Behind the twelve magnets of a small outrunner motor we need a part that closes their magnetic circuit and holds them against being flung outward. Heights run from the motor base's mounting face.
- Bell: a crown of 12.94 h7 from 6.3 to 8.6 mm, with a shoulder at 8.6 mm that is 14.4 mm across. Below 7.3 mm the crown is cut into twelve fingers, and the magnets' ends sit between them.
- Magnets: 12.86 mm over their backs, 24 degrees wide, 11.3 mm inside, from 2.9 to 7.3 mm high, 0.07 g each. They are bonded in.
- The fixed base's flange reaches up to 2.0 mm, and nothing that turns may touch it.

Top speed without load is 91,000 rpm, and peak torque is 14 mN·m. 80,000 a year, four to a craft.

The part must conduct flux, so it is steel; a free-cutting grade suits a ring turned and bored from tube in one chucking, then blackened against rust.

The bore is 12.9 H7, a press fit on the bell's crown that leaves 0.02 mm a side for the magnets' adhesive. The outside is 14.4 mm, flush with the bell, so the wall is 0.75 mm. Half of each magnet's flux turns each way: 1.2 mm of width at roughly 1 T, squeezed into 0.75 mm, gives about 1.6 T. A much thinner wall would saturate.

At 91,000 rpm the ring's own mass stresses it by 7850 x 65² = 33 MPa, and the magnets add about 16, which is low for steel. The stress of the press fit comes on top.

It is 6.0 mm tall, from the bell's shoulder to 0.3 mm past the magnets, and clears the base by 0.6 mm. The open end has 0.15 mm chamfers.

CAD program (OpenSCAD, mm):

```openscad
// Flux ring.

$fn = 96;

BELL_D = 14.4;
RING_BORE = 12.9;
RING_Z = 2.6;
RING_H = 6.0;
LEAD_IN = 0.15;
BELL_Z = RING_Z + RING_H;

// The half section (radius, height) of a ring, with a lead-in on both lower edges.
module ring(outer, inner, z0, z1, lead) {
    polygon([
        [inner / 2 + lead, z0],
        [outer / 2 - lead, z0],
        [outer / 2, z0 + lead],
        [outer / 2, z1],
        [inner / 2, z1],
        [inner / 2, z0 + lead]
    ]);
}

rotate_extrude()
    ring(BELL_D, RING_BORE, RING_Z, BELL_Z, LEAD_IN);
```
